A fuseholder turns in a hinge, and 100 A must pass from a fixed copper strap to two silvered cams on its turning casting.

Datum: the axis of a vertical M8 bolt, at the strap's underside, where this part is clamped.
- With the fuse shut, the cams' rear faces stand 44.9 mm ahead of the bolt and touch 26 mm below the datum. Each spans 12.5 to 23 mm from the middle.
- Closing pushes the contact faces back by about 6 mm. Each cam needs about 110 N, part of which comes from 1 mm steel leaves lying behind this part.
- Parts up to 24 mm wide swing up between the two contact places, as near as 17 mm ahead of the bolt.
- The hinge is 32 mm wide inside at 9 mm behind the bolt, widening evenly to 54 mm at 12 mm ahead.
- Outdoors, greased. 30,000 needed yearly.

Two strips hanging from one plate reach both cams and leave the middle free. The fork's gap is 26 mm wide and starts 16 mm ahead of the bolt. Each strip is 9 mm wide, which fits the cam's face.

At 1.6 mm thick the pair has 28.8 mm², so 100 A gives 3.5 A/mm². If one strip bore the whole 110 N it would see 110 x 25.3 / 3.84 mm³ = 725 MPa. Plain copper would take a set at a fraction of that. Hard beryllium copper comes near it, and the steel leaves take a share.

The part is stamped and silvered. Its shape here is that of the shut fuse; the die sets the strips 13 degrees further forward, which gives the 6 mm of spring. The 7 mm inside bend leaves room for the leaves. The strips end about 6 mm below the line of contact, and the plate narrows behind the bolt to fit the hinge.

The model, in build123d:

```python
"""Lower contact. The origin is on the bolt's axis, at the middle of the plate's thickness: 0.8 mm below the strap's underside."""

from build123d import *

BOLT_X = 53
JOURNAL_X = 116
BOLT_HOLE = 9
STRIP_CORNER = 3
CONTACT_T = 1.6
CONTACT_LEG = 31
BACKING_T = 1
BACKING_BEND = 6
FORK, FORK_CROTCH, FORK_GAP = [(-12, 14), (-7, 14), (7, 22)], 16, 26  # half the outline at the bolt
CAM = (-18.5, 8.5, 10)  # from the hinge's axis; the lobes stand behind and above it, so the strips push the turning casting open; they follow for 45 degrees
LEG = [(0, 0, 0), (-1, -5.5, 0), (-13.5, -4.5, 2), CAM, (-16, 21, 4), (-9.5, 21, 2), (-7, 13, 0)]  # side view of the casting's leg that carries a cam, from the same axis


def rounded(corners, plane=Plane.XZ):
    """A face from corners given as (x, y, radius)."""
    with BuildSketch(plane) as face:
        with BuildLine():
            Polyline([c[:2] for c in corners], close=True)
        make_face()
        for x, y, radius in corners:
            if radius:
                fillet(face.vertices().sort_by_distance((x, y))[0], radius)
    return face.sketch


CONTACT_X = JOURNAL_X - BOLT_X + rounded(LEG).bounding_box().min.X - CONTACT_T / 2
CONTACT = [(FORK[0][0], 0), (CONTACT_X, 0), (CONTACT_X, -CONTACT_LEG)]


def strip_side(path, thickness, bend):
    """The side view of a strip that is bent along a path."""
    with BuildSketch(Plane.XZ) as side:
        with BuildLine():
            FilletPolyline(path, radius=bend + thickness / 2)
        trace(line_width=thickness)
    return side.sketch


def both_sides(half):
    """A whole outline from its half at +y."""
    return half + [(x, -y, *radius) for x, y, *radius in reversed(half)]


path = CONTACT
thickness = CONTACT_T
bend = BACKING_BEND + BACKING_T

with BuildPart() as part:
    extrude(strip_side(path, thickness, bend), FORK[-1][1], both=True)
    with BuildSketch():
        Polygon(both_sides(FORK + [(JOURNAL_X, FORK[-1][1])])[::-1], align=None)
        with Locations((FORK_CROTCH, 0)):
            Rectangle(JOURNAL_X, FORK_GAP, align=(Align.MIN, Align.CENTER), mode=Mode.SUBTRACT)
    extrude(amount=2 * CONTACT_LEG, both=True, mode=Mode.INTERSECT)
    fillet(part.edges().filter_by(lambda e: abs(e.length - thickness) < 0.001), STRIP_CORNER)
    Hole(BOLT_HOLE / 2)

result = part.part
```
